Shaft of a driven wheel in a small toy, turning in a plastic gear case.

- Datum: the case's parting plane, outward positive.
- Bushes: 1.6 mm bores, one from 3.6 to 6.25 mm, one blind from −1.5 to −3.15 mm.
- A plastic gear with a 1.46 mm bore is pressed on from −1.4 to 3.5 mm, before the shaft goes through the outer bush from inside.
- A plastic wheel is then pressed on from outside, from 6.4 mm; its bore is made to suit and may be 2.3 mm deep. The tyre's middle is at 7.6 mm.
- Both joints carry 18 mN m with the motor stalled. On a wall the tyre presses with up to 1.2 N.
- Grease inside, household damp outside; 200,000 a year.

The hard part is the wheel's seat. It must grip plastic against 18 mN m, so it needs a knurl, yet it has to pass a 1.6 mm bush without scoring it. So the shaft is 1.5 mm where it runs and steps down to 1.25 mm from 6.4 mm outward. A knurl raised there to about 1.4 mm still passes freely. The gear's seat is knurled too, but never enters a bush.

At the thin end the stall torque gives 16 × 18 / (π × 1.25³) = 47 MPa of shear, little for steel.

Stainless 304 wire resists damp and needs no plating. Heading cuts it, points both ends and forms the step in one blow; turning would be slow for so small a part. The ends have 0.15 mm chamfers to lead it into its hubs. At 11.7 mm long it ends 0.15 mm short of the blind bush's floor.

CAD program (FreeCAD, mm):

```python
"""Axle."""

import FreeCAD as App
import Part
from FreeCAD import Vector

SHAFT_D = 1.5
AXLE_SPAN = (-3, 8.7)
WHEEL_SEAT_D, AXLE_STEP = 1.25, 6.4  # the wheel's knurl, about 1.4 across, passes the bush without touching it
PIN_CHAMFER = 0.15


def turned(points):
    """An outline in radius and z, revolved about z."""
    outline = [Vector(r, 0, z) for r, z in points]
    face = Part.Face(Part.makePolygon(outline + outline[:1]))
    return face.revolve(Vector(0, 0, 0), Vector(0, 0, 1), 360)


def axle_profile():
    """Radius and z, from the inner end to the wheel's."""
    (low, high), r, seat = AXLE_SPAN, SHAFT_D / 2, WHEEL_SEAT_D / 2
    return [(0, low), (r - PIN_CHAMFER, low), (r, low + PIN_CHAMFER), (r, AXLE_STEP - PIN_CHAMFER), (seat, AXLE_STEP), (seat, high - PIN_CHAMFER), (seat - PIN_CHAMFER, high), (0, high)]


axle = turned(axle_profile())  # knurled under gear and wheel

result = axle
Part.show(result)
```
